A turning handle on a breaker box's door needs fixed ends to its swing of 29°, and something solid for a padlock with a 6 to 8 mm shackle to hold it OFF against. Heights count from the door's outer face and distances from the shaft's axis: the handle turns between 16.2 and 19.2 mm high, its slot is about 34 mm long and lies between 31.2 and 42.8 mm, and the shaft's 24 mm bush has a nut 41.6 mm across corners. A 150 N pull on the handle's 105 mm arm arrives 38 mm out as 150 × 105/38 = 414 N; 1,500 a year, indoors.

A tongue standing in the handle's slot stops it both ways. A swing of 29° at 38 mm takes 2 × 38 × tan 14.5° = 20 mm, so a 34 mm slot leaves 14 mm for the tongue. It ends 22 mm high, 2.8 mm above the handle.

Below the handle the upright widens to 44 mm and forms a wall for the padlock's shackle. The middle of its sheet stands 38 mm from the shaft's axis, so the slot's inner edge closes to 36.5 − 31.2 = 5.3 mm from it, and a 6 mm shackle jams as surely as an 8 mm one. At 40 mm the gap would be 7.3 mm: a 6 mm shackle could slip past, and the handle be turned ON with the padlock in place. At OFF the slot slants away from the wall, so an 8 mm one still goes in near the slot's end.

The foot is also 44 mm wide, so the bush's nut sits fully on it and clamps it to the door, where it is welded as well. The stop's load acts along the tongue's width and gives only 414 × 3.2/(3.04 × 14²/6) = 13 MPa. DC01 therefore does, 3 mm thick, laser-cut and bent once.

The model, in CadQuery:

```python
"""Handle stop. The bush passes through its foot, and its tongue stands in the handle's slot"""

import cadquery as cq

PLATE = 3.04
BUSH_L = 17
BUSH_D = 24
STOP_R = 38  # too near the slot's inner edge for a 6 mm shackle to slip past
STOP_W = 14

# Sheet bent up at the end; the inside radius is one thickness
stop = (
    cq.Workplane("YZ")
    .polyline([
        (-22, 0),
        (STOP_R + PLATE / 2, 0),
        (STOP_R + PLATE / 2, BUSH_L + 5),
        (STOP_R - PLATE / 2, BUSH_L + 5),
        (STOP_R - PLATE / 2, PLATE),
        (-22, PLATE),
    ])
    .close()
    .extrude(44 / 2, both=True)
)
stop = stop.edges("|X and >Y and <Z").fillet(2 * PLATE)
stop = stop.edges(
    cq.selectors.NearestToPointSelector((0, STOP_R - PLATE / 2, PLATE))
).fillet(PLATE)

# Shoulders on both sides of the tongue
shoulder = 30 - STOP_W / 2
shoulders = (
    cq.Workplane("XY", origin=(0, STOP_R, BUSH_L - 2.5))
    .pushPoints([(s * (STOP_W / 2 + shoulder / 2), 0) for s in (1, -1)])
    .rect(shoulder, 10)
    .extrude(7.5)
)

# Hole for the bush
bush_hole = cq.Workplane("XY").circle((BUSH_D + 0.4) / 2).extrude(BUSH_L, both=True)

result = stop.cut(shoulders).cut(bush_hole)
```
